On top of a robot's shoulder casting, a moulded cap closes a Ø112 service opening, and this part gives the cap its seat and a tidy border. The casting's machined face is Ø160, tilted 22° from level, with six M3 threads 7 mm deep on Ø132. The cap is Ø143.4, with a flat rim inward to Ø117 and six matching 3.4 mm holes; its M3 × 14 screws bear 2 mm above that rim. The joint must keep out dust and splashes to IP54, and water shouldn't stand against a step. 150 a year.

To seal a plastic cap on a casting I want one accurate seat, and it is easier to turn that on a ring than to cut a groove in a large tilted housing. The ring is 6061-T6, turned from tube and drilled in a jig. It is bonded to the casting, which seals its underside.

Its ledge is 6 mm high, so a 14 mm screw has 14 − 2 − 6 = 6 mm left in the casting's thread. Inside the screw circle, a step 1.2 mm deep holds an O-ring of 1.5 mm cord; the cap squeezes it by 0.3 mm, or 20 %. With the seal inside the screws, their holes need no sealing of their own.

Outside the ledge, a rim rises to 9 mm and surrounds the cap with 0.3 mm of play all round. From Ø160 the rim slopes inward to Ø150, so water runs off. The bore is Ø116, just clear of the casting's opening.

The model, in FreeCAD:

```python
"""Trim ring."""

import math
import FreeCAD as App
import Part
from FreeCAD import Vector


LEAD_IN = 0.4
CLEAR = {2: 2.4, 2.5: 2.9, 3: 3.4, 4: 4.5, 5: 5.5, 6: 6.6, 8: 9, 10: 11, 12: 13.5}
CORD = 1.5  # the cord of all O-rings
SHOULDER = dict(rows=[(224, 12, 80, 22)],  # (height, x, radius, slant)
                seal=118, screw_circle=132, trim=9)
CAP_SCREWS = 6  # they hold the shoulder's flat cap down on its O-ring all round


def chamfered(corners):
    """An outline (r, z) in which each corner that has a third number is chamfered by it."""
    points = []
    for before, corner, after in zip(corners[-1:] + corners, corners, corners[1:] + corners[:1]):
        if len(corner) == 2:
            points.append(corner)
            continue
        for other in (before, after):
            share = corner[2] / math.dist(corner[:2], other[:2])
            points.append((corner[0] + (other[0] - corner[0]) * share, corner[1] + (other[1] - corner[1]) * share))
    return points


def half_section(corners):
    """The face of a turned outline, to be revolved about Z."""
    points = [Vector(r, 0, z) for r, z in chamfered(corners)]
    return Part.Face(Part.makePolygon(points + points[:1]))


def polar(r, angle, z=0):
    return Vector(r * math.cos(math.radians(angle)), r * math.sin(math.radians(angle)), z)


def bolt_circle(d, count, z, start=None):
    """Places on a circle; they straddle the x axis unless a start is given."""
    start = 180 / count if start is None else start
    return [polar(d / 2, start + k * 360 / count, z) for k in range(count)]


def trim_ring_outline():
    """Its ledge carries the cap under the screws, and an O-ring inside their circle."""
    r, trim = SHOULDER["rows"][-1][2], SHOULDER["trim"]
    bore, gland, floor = SHOULDER["seal"] / 2 - 1, SHOULDER["seal"] / 2 + CORD + 0.1, CAP_Z - 0.8 * CORD
    return [(bore, 0, LEAD_IN), (r, 0), (r, 2), (r - 5, trim), (r - 8, trim), (r - 8, CAP_Z), (gland, CAP_Z), (gland, floor), (bore, floor)]


def trim_ring_holes():
    return [Part.makeCylinder(CLEAR[3] / 2, CAP_Z, place, Vector(0, 0, -1))
            for place in bolt_circle(SHOULDER["screw_circle"], CAP_SCREWS, CAP_Z)]


CAP_Z = SHOULDER["trim"] - 3

ring = half_section(trim_ring_outline()).revolve(Vector(0, 0, 0), Vector(0, 0, 1), 360)
ring = ring.cut(trim_ring_holes())

result = ring
Part.show(result)
```
